This plate carries a culture rig of about 8 kg and keeps its bath, bearings and motor in place. From the bath's middle, with x along the graft's axis, the polypropylene bath (260 x 258 mm) takes M8 screws from below at (±118, ±56) and 6 mm dowels at (0, ±104). Two bearing risers, 24 mm wide and 124 mm long across x, stand at x = ±187 with M8 bolts at y = ±52.5 and 6 mm dowels at y = ±30; the motor bracket takes M5 bolts at x = 164 and 194, y = -135 and -109. Each M8 screw pulls up to 2 kN, the room is at 37 °C, medium drips on the plate, it stands on four screwed rubber feet with M4 screws, and the bench allows 600 x 400 mm; five are needed a year.

The plate and the bath have to grow together at 37 °C, so the plate is polypropylene too. It is milled from 12.7 mm sheet in one set-up, underside up, because every sunk feature is on that side.

At 412 x 294 mm it reaches 7 mm past the risers. Its middle is moved 3 mm to the front, which leaves 12 mm between the front bracket holes and the edge.

Plastic creeps under small screw heads. Each M8 hole therefore has a seat of 25 mm, 2 mm deep, for a 24 mm washer: 2,000 N on 389 mm² is 5 MPa. The dowel holes are 5.92 mm, so the pins are held tight here and slip into the parts above. The feet's M4 holes are drilled 11.4 mm deep and stop 1.3 mm short of the top, where medium may lie.

The model, in CadQuery:

```python
"""Base plate."""

import cadquery as cq

BASE_L, BASE_W, BASE_T, BASE_CORNER = 412, 294, 12.7, 3
BASE_Y = -3  # the plate's middle lies a little in front of the shafts
FEET = [(x, BASE_Y + y) for x in (-135, 135) for y in (-125, 125)]
FOOT_TAP, FOOT_DRILL = 10.3, 11.4  # depths of their M4 holes
M8_CLEAR = 9
M5_CLEAR = 5.5
WASHER_SEAT, WASHER_SUNK = 25, 2  # sunk washers spread the M8 bolts' load on the plastic: 5 MPa at 2 kN
PILLOW_X = 187
PILLOW_BOLTS = 105
RISER_DOWELS = 60  # apart
PILLOW_HOLES = [(x, y) for x in (-PILLOW_X, PILLOW_X) for y in (-PILLOW_BOLTS / 2, PILLOW_BOLTS / 2)]
BLOCK_SCREWS = [(x, y) for x in (-118, 118) for y in (-56, 56)]  # beside the pillow blocks' bolts, so that the belt's pull doesn't peel the base off the block
DOWELS = [(0, -104), (0, 104)]
BASE_DOWELS = DOWELS + [(x, s * RISER_DOWELS / 2) for x in (PILLOW_X, -PILLOW_X) for s in (-1, 1)]
DOWEL_TIGHT = 5.92
MOTOR_X = 218
MOTOR_Y = -122
NUT_X = -39
NUT_PITCH = (30, 26)
NUT_HOLES = [(a * NUT_PITCH[0] / 2, b * NUT_PITCH[1] / 2) for a in (-1, 1) for b in (-1, 1)]
BRACKET_SLOTS = [(NUT_X + x, y) for x, y in NUT_HOLES]
BRACKET_HOLES = [(MOTOR_X + x, MOTOR_Y + y) for x, y in BRACKET_SLOTS]

plate = (
    cq.Workplane("XY")
    .center(0, BASE_Y)
    .rect(BASE_L, BASE_W)
    .extrude(BASE_T)
    .edges("|Z")
    .fillet(BASE_CORNER)
    .faces("<Z")
    .workplane(origin=(0, 0, 0))
    .pushPoints(BLOCK_SCREWS + PILLOW_HOLES)
    .cboreHole(M8_CLEAR, WASHER_SEAT, WASHER_SUNK)
    .faces(">Z")
    .workplane(origin=(0, 0, 0))
    .pushPoints(BRACKET_HOLES)
    .hole(M5_CLEAR)
    .faces(">Z")
    .workplane(origin=(0, 0, 0))
    .pushPoints(BASE_DOWELS)
    .hole(DOWEL_TIGHT)
)
feet = cq.Workplane("XY").pushPoints(FEET)
plate = plate.cut(feet.circle(2).extrude(FOOT_TAP)).cut(feet.circle(1.65).extrude(FOOT_DRILL))

result = plate
```
